Glue at 6 bar leaves a robot's dispensing head through this part, which has a 4 mm opening, must wipe clean, and counts against the robot's payload. It screws into a block with an M36 × 1.5 thread, 14.5 mm deep, in front of a 31 mm chamber that starts at 18 mm depth. From the block's face toward the tip, a 14 mm feed tube comes down the axis to a shoulder at 88 mm, then an 11.9 mm spigot with an O-ring ends at 97 mm; beyond it a 9 mm ball shuts the tube's 6 mm bore and lifts 2 mm, backed by a spring 7 mm across, which presses the shut ball with 3.6 N and whose far end rests at 115.3 mm. The yearly number is 3,000.

All its features lie round one axis, so it is turned from 6061-T6 bar, which keeps it light. Polish and nickel let glue be wiped off.

Only the valve's end holds glue. Round the feed tube the body is bored dry to 31 mm, which takes out about 0.2 kg and leaves a 3.5 mm wall in the 38 mm outside. At 83 mm the bore narrows to 25 mm and ends in a drilled cone, on which the tube's shoulder stands.

A 12 mm bore follows. It seals on the tube's O-ring and houses ball and spring. Left plain, its mouth would be a nearly square edge, which can cut the O-ring as the tube is pushed in, for the ring stands 0.3 mm proud of the bore all round. So the mouth has a smooth lead-in at 20° to the axis, from 13 mm across down to 12 mm, 1.4 mm long. Outside it, the cone still carries the tube's 14 mm shoulder. With the ball lifted, the glue has about 27 mm² at the seat and 49 mm² past the ball, against 13 mm² in the opening, which so stays the narrowest place. The valve still costs pressure: its spring takes 1.1 bar of the 6 to lift the ball, and about 1.6 bar at full lift. The bore's drilled end centres the spring.

The body is 137 mm long and tapers over its last 43 mm to a 12 mm tip. At the top, a shoulder stops on the block, and a plain nose 34.3 mm across leads the thread in.

The model, in FreeCAD:

```python
"""Nozzle."""

import math
import FreeCAD as App
import Part
from FreeCAD import Vector

DRILL_POINT = 140


def tan(angle):
    return math.tan(math.radians(angle))


PORT_PITCH = 1.5
PORT_L = 12
NOZZLE_D, NOZZLE_L, NOZZLE_CONE, NOZZLE_TIP, NOZZLE_ORIFICE = 38, 137, 43, 12, 4
NOZZLE_THREAD = 36
NOZZLE_RELIEF = 33.8
NOZZLE_SPIGOT_L = 17
CHAMBER_D = 31
CHAMBER_END = 83
NOZZLE_BORE = 25
NOZZLE_BORE_L = 88
FEED_D = 14
FEED_BORE = 6
FEED_SEAT = 12
FEED_SEAT_L = 9
FEED_MOUTH, FEED_MOUTH_ANGLE = 13, 20  # smooth lead-in for the feed tube's O-ring; its angle is to the axis
BALL_D = 9
BALL_SEAT = 0.5
VALVE_SPRING_D = 7
VALVE_WIRE = 0.6
VALVE_FITTED = 12
FEED_END = NOZZLE_BORE_L + FEED_SEAT_L
BALL_AT = FEED_END - BALL_SEAT - FEED_BORE / 2 + BALL_D / math.sqrt(2)
VALVE_SPRING_AT = BALL_AT + math.sqrt(BALL_D ** 2 - (VALVE_SPRING_D - 2 * VALVE_WIRE) ** 2) / 2
VALVE_FLOOR = VALVE_SPRING_AT + VALVE_FITTED + VALVE_SPRING_D / 2 / tan(DRILL_POINT / 2)


def corners(profile):
    """The points in the XZ plane of a closed profile of (diameter, z) or (diameter, z, chamfer)."""
    points, result = [Vector(p[0] / 2, 0, p[1]) for p in profile], []
    for k, point in enumerate(points):
        if len(profile[k]) > 2:
            for other in (points[k - 1], points[(k + 1) % len(points)]):
                result.append(point + (other - point).normalize() * profile[k][2])
        else:
            result.append(point)
    return result


def section(profile):
    """The half section of a turned piece."""
    points = corners(profile)
    return Part.Face(Part.makePolygon(points + points[:1]))


def drill_tip(d):
    return d / 2 / tan(DRILL_POINT / 2)


def chamber_point():
    """Of the drilled cone on which the feed tube's shoulder stands."""
    return NOZZLE_BORE_L + drill_tip(FEED_D)


def nozzle_profile():
    nose = NOZZLE_THREAD - PORT_PITCH - 0.2
    mouth = chamber_point() - drill_tip(FEED_MOUTH)
    mouth_end = mouth + (FEED_MOUTH - FEED_SEAT) / 2 / tan(FEED_MOUTH_ANGLE)
    return [(CHAMBER_D, -NOZZLE_SPIGOT_L), (nose, -NOZZLE_SPIGOT_L, 0.2), (nose, -PORT_L), (NOZZLE_THREAD, 1 - PORT_L), (NOZZLE_THREAD, -3), (NOZZLE_RELIEF, -3), (NOZZLE_RELIEF, 0),
            (NOZZLE_D, 0), (NOZZLE_D, NOZZLE_L - NOZZLE_CONE), (NOZZLE_TIP, NOZZLE_L), (NOZZLE_ORIFICE, NOZZLE_L), (NOZZLE_ORIFICE, VALVE_FLOOR - drill_tip(NOZZLE_ORIFICE)),
            (FEED_SEAT, VALVE_FLOOR - drill_tip(FEED_SEAT)), (FEED_SEAT, mouth_end), (FEED_MOUTH, mouth), (NOZZLE_BORE, chamber_point() - drill_tip(NOZZLE_BORE)),
            (NOZZLE_BORE, CHAMBER_END), (CHAMBER_D, CHAMBER_END - 3)]


profile = nozzle_profile()

result = section(profile).revolve(Vector(0, 0, 0), Vector(0, 0, 1), 360)
Part.show(result)
```
